Housing of a guided air cylinder. Datum: bore axis and rear end face; x right, y up, z forward, in mm.

- Piston: 25 bore, 65 long, 10 bar. Its magnet is readable to 18 from the axis.
- Four pressed guide bushes: 20 diameter, x ±34, y -2.8; up to 115 N each.
- Covers: M4 screws, 6.2 engaged, at (30.5, 15.6) and (±24, -15.8), plus (-41, 15.6) in front and (-14.6, 15.6) behind. The rear spigot enters 20.5.
- Rear air: 3 hole at (17.5, 0), O-ring 3.5 x 1.5. The piston's lip stops at z 23.2.
- Machine bolts: x ±17.5, z 34 and 54; low-head M5 from above, M6 with 9 H7 seats from below.
- Two type 8 switches on top; 8 stop rod at (-28, 16); 21 x 16 label.
- Room: 105 x 50.
- -20 to 80 °C; 1,500 a year.

Switch slots and stop-rod passage run the whole length, so I extrude the section in 6063-T6, saw it and machine the bores, holes and air ways. The outline is 95 x 44 mm, with a 16 mm channel underneath.

The slot floors lie 14.2 mm above the axis, well inside the magnet's 18 mm, and the channel's floor as far below it. That leaves 1.7 mm of wall at the thinnest, and 10 bar gives 1 x 12.5/1.7 = 7 MPa in it. The piston runs on the bore itself, which is honed, hard anodised and polished. A 30° lead-in at each end protects its seals.

Rear air can't enter through the end, because the spigot fills it. A duct runs beside the bore to a 2 mm wide crescent that reaches 1 mm past the spigot and ends 1.7 mm short of the piston's lip.

Each machine hole serves both ways: a 9 mm counterbore on top for the M5 head, and M6 thread with a 2.1 mm deep centring seat below.

The model, in CadQuery:

```python
"""Body."""

from math import radians, tan
import cadquery as cq

BORE = 25
STROKE = 25
CORNER = 1.2
EDGE = 0.5
LEAD = 0.4
BREAK = 0.2
DRILL_POINT = 140
M4 = 4
M4_CORE = 3.3
M6 = 6
SEAT_D, SEAT_DEPTH = 9, 2.1  # 9 H7 seats for ZBH-9 centring sleeves
BODY_W, BODY_H, BODY_L = 95, 44, 65
BORE_LEAD = 0.5  # 30 degree lead-in for the seals
GUIDE_X, GUIDE_DROP = 34, 2.8
GUIDES = [(side * GUIDE_X, -GUIDE_DROP) for side in (-1, 1)]
SLOT_FLOOR, SLOT_NECK = 14.2, 18  # two slots for type 8 proximity switches
SLOTS_W, SLOTS_MOUTH = 15.4, 14.5
RIB_STEM, RIB_HEAD, RIB_TOP = 2.8, 3.4, 19.4
DIE_R = 0.4
CHANNEL_W, CHANNEL_R = 16, 4  # underside channel
PASSAGE, PASSAGE_D = (-28, 16), 8.4  # way for the optional second stop
MOUNT_X, MOUNT_FIRST, MOUNT_PITCH = 17.5, 11, 20
MOUNTS = [(side * MOUNT_X, BODY_L - MOUNT_FIRST - row * MOUNT_PITCH) for row in (0, 1) for side in (-1, 1)]
MOUNT_SINK, MOUNT_BORE, MOUNT_THREAD = 4.2, 5.15, 12  # DIN 6912 M5 screws pass from above, M6 screws go in from below
COVER_T = 15
FRONT_SPIGOT = 4
SCREW_THREAD, SCREW_DRILL = 8, 10.5
SCREW_HIGH, SCREW_LOW, CORNER_X = 15.6, -15.8, 41
COMMON_SCREWS = [(30.5, SCREW_HIGH), (24, SCREW_LOW), (-24, SCREW_LOW)]
FRONT_SCREWS = [(-CORNER_X, SCREW_HIGH), *COMMON_SCREWS]
REAR_SCREWS = [(-14.6, SCREW_HIGH), *COMMON_SCREWS]
AIR_D, DUCT_X = 3, 17.5
DUCT_SEAT_D = 6.5
DUCT_SEAT = 1.2
CRESCENT_D, CRESCENT_X, CRESCENT_W, CRESCENT_LAP = 16, 9.8, 2, 1  # rear inlet in the bore's wall, 1.7 behind the piston's lip
YOKE_T = 12
YOKE_GAP = 1
GUIDE_BUSH_D = 20
PISTON_L = 13
CUSHION_PROUD = 1
OVERRUN = 0.5  # the front cushion stands this far clear at full stroke, and shares only a hard blow
BODY_FRONT = YOKE_T + YOKE_GAP + COVER_T
BODY_REAR = BODY_FRONT + BODY_L
PISTON_AT = BODY_FRONT + FRONT_SPIGOT + OVERRUN + STROKE + CUSHION_PROUD + PISTON_L / 2
CHAMBER_END = PISTON_AT + PISTON_L / 2 + CUSHION_PROUD
REAR_SPIGOT = BODY_REAR - CHAMBER_END
CRESCENT_AT = REAR_SPIGOT - CRESCENT_LAP
DUCT_L = CRESCENT_AT + CRESCENT_W


def point_length(d):
    return d / 2 / tan(radians(DRILL_POINT / 2))


def section(*corners):
    """Half section of a round piece, from (diameter, z) corners."""
    return cq.Workplane("XZ").polyline([(d / 2, z) for d, z in corners]).close()


def hole(*steps, lead=0.0, pointed=False):
    """A stepped hole down from z = 0, from (diameter, depth) steps, with a chamfered mouth and a drill's point."""
    corners, top = [(0, 0), *([(steps[0][0] + 2 * lead, 0)] if lead else [])], lead
    for d, depth in steps:
        corners += [(d, -top), (d, -depth)]
        top = depth
    corners.append((0, -top - pointed * point_length(steps[-1][0])))
    return section(*corners).revolve(360, (0, 0, 0), (0, 1, 0))


def mouth(d, width, angle=45):
    """The chamfer of a hole's mouth at z = 0."""
    depth = width / tan(radians(angle))
    return section((0, 0), (d + 2 * width, 0), (d, -depth), (0, -depth)).revolve(360, (0, 0, 0), (0, 1, 0))


def entries(points, z, outward=1):
    """Places for holes that enter an end face at z."""
    return [cq.Location(cq.Plane((x, y, z), (1, 0, 0), (0, 0, outward))) for x, y in points]


def edge_entries(points, y):
    """Places (x, z) for holes that enter the top or the underside at y."""
    return [cq.Location(cq.Plane((x, y, z), (1, 0, 0), (0, y, 0))) for x, z in points]


def drill(part, cutter, places):
    return part.cut(cq.Workplane().newObject([cutter.val().moved(place) for place in places]))


def body_slots():
    """The two sensor slots with their rib, and the underside channel."""
    half = [(RIB_HEAD / 2, RIB_TOP), (RIB_HEAD / 2, SLOT_NECK + DIE_R), (RIB_STEM / 2, SLOT_NECK),
            (RIB_STEM / 2, SLOT_FLOOR), (SLOTS_W / 2, SLOT_FLOOR), (SLOTS_W / 2, SLOT_NECK), (SLOTS_MOUTH / 2, SLOT_NECK + DIE_R),
            (SLOTS_MOUTH / 2, BODY_H / 2 - DIE_R), (SLOTS_MOUTH / 2 + DIE_R, BODY_H / 2)]
    slots = (
        cq.Workplane("XY")
        .polyline(half + [(-x, y) for x, y in reversed(half)])
        .close()
        .extrude(BODY_L)
        .edges("|Z")
        .filter(lambda e: round(e.Center().y, 3) in (SLOT_FLOOR, RIB_TOP))
        .fillet(DIE_R)
    )
    channel = (
        cq.Workplane("XY")
        .center(0, -BODY_H / 2)
        .rect(CHANNEL_W, BODY_H - 2 * SLOT_FLOOR)
        .extrude(BODY_L)
        .edges("|Z")
        .fillet(CHANNEL_R)
    )
    return slots.add(channel)


body = (
    cq.Workplane("XY")
    .rect(BODY_W, BODY_H)
    .extrude(BODY_L)
    .edges("|Z")
    .chamfer(CORNER)
    .faces("|Z")
    .edges()
    .chamfer(EDGE)
    .cut(body_slots())
)
body = (
    body.pushPoints([(0, 0)])
    .circle(BORE / 2)
    .pushPoints(GUIDES)
    .circle(GUIDE_BUSH_D / 2)
    .pushPoints([PASSAGE])
    .circle(PASSAGE_D / 2)
    .cutBlind(BODY_L)
)
for z, outward, screws in ((BODY_L, 1, FRONT_SCREWS), (0, -1, REAR_SCREWS)):
    body = drill(body, mouth(BORE, BORE_LEAD, 30), entries([(0, 0)], z, outward))
    body = drill(body, mouth(GUIDE_BUSH_D, LEAD), entries(GUIDES, z, outward))
    body = drill(body, hole((M4, SCREW_THREAD), (M4_CORE, SCREW_DRILL), lead=BREAK, pointed=True), entries(screws, z, outward))
# Mounting holes
body = drill(body, hole((SEAT_D, MOUNT_SINK), (MOUNT_BORE, BODY_H), lead=BREAK), edge_entries(MOUNTS, BODY_H / 2))
body = drill(body, hole((SEAT_D, SEAT_DEPTH), (M6, SEAT_DEPTH + MOUNT_THREAD), lead=BREAK), edge_entries(MOUNTS, -BODY_H / 2))
# Air to the rear chamber: a duct with an O-ring seat, and a crescent into the bore
body = drill(body, hole((DUCT_SEAT_D, DUCT_SEAT), (AIR_D, DUCT_L), pointed=True), entries([(DUCT_X, 0)], 0, -1))
crescent = (
    cq.Workplane("XY", origin=(CRESCENT_X / 2, 0, CRESCENT_AT))
    .slot2D(CRESCENT_X + CRESCENT_D, CRESCENT_D)
    .extrude(CRESCENT_W)
)
body = body.cut(crescent)

result = body
```
